All cables of a robot arm plug in at the rear of its foot. Design the panel that holds the four connectors.
- It stands upright in a bay 756 mm wide, between the floor and a sheet cover 220 mm up. The datum is the bay's middle, 112 mm above the floor.
- M6 threads in the casting at (±350, ±55).
- Connectors at -195, -65, 65 and 195 mm across, at datum height. Each body is 82 × 34 mm and reaches 36 mm in from the panel's outer face. Each flange is 114 × 44 mm, with M4 screws at (±51.5, ±16), put in from outside.
- There is no room for a spanner behind the panel.
- People step on the cover, whose rear edge is otherwise held only at its ends.
- Wet floors. 1,000 a year.

With no access behind, the connector screws need threads in the panel itself. That sets the thickness: 5 mm gives M4 seven turns, so loose nuts are not needed. I cut the plate from S235 by laser, tap the sixteen threads and zinc-plate it, so that water standing on the floor doesn't start rust in them.

The four openings are 84 × 36 mm, 1 mm clear all round each body, and the flanges cover them.

The plate is 740 × 215 mm. It reaches from 4.5 mm above the floor to 0.5 mm under the cover, so when someone steps there, the cover comes to rest on the plate's top edge. It also nearly fills the bay's width, with 8 mm free at each side, and closes the bay to boots and brooms.

The model, in FreeCAD:

```python
"""Connector plate, drawn lying flat: x runs across the bay and y up, both from the datum, and z from the plate's back face outward."""

import FreeCAD as App
import Part
from FreeCAD import Vector

CONNECTOR_PLATE = (740, 215, 5)
CONNECTOR_Y = (-195, -65, 65, 195)
CONNECTOR_CUTOUT = (84, 36)
CLEARANCE = {6: 6.6}


def four(x, y):
    return [(x, y), (-x, y), (-x, -y), (x, -y)]


def oblong(w, h, r, at=(0, 0)):
    box = Part.makeBox(w, h, CONNECTOR_PLATE[2], Vector(at[0] - w / 2, at[1] - h / 2, 0))
    corners = [e for e in box.Edges if e.BoundBox.ZLength > CONNECTOR_PLATE[2] / 2]
    return box.makeFillet(r, corners)


def disc(d, at=(0, 0)):
    return Part.makeCylinder(d / 2, CONNECTOR_PLATE[2], Vector(*at, 0))


def shifted(points, by):
    return [(x + by[0], y + by[1]) for x, y in points]


CONNECTOR_PLATE_BOLTS = four(350, 55)  # M6
CONNECTOR_BOLTS = four(51.5, 16)  # M4, tapped through
CONNECTORS = [(y, 0) for y in CONNECTOR_Y]

blank = oblong(*CONNECTOR_PLATE[:2], 6)
openings = [disc(CLEARANCE[6], at) for at in CONNECTOR_PLATE_BOLTS]
openings += [oblong(*CONNECTOR_CUTOUT, 3, at) for at in CONNECTORS]
connector_threads = [disc(4, p) for at in CONNECTORS for p in shifted(CONNECTOR_BOLTS, at)]

result = blank.cut(openings + connector_threads)
Part.show(result)
```
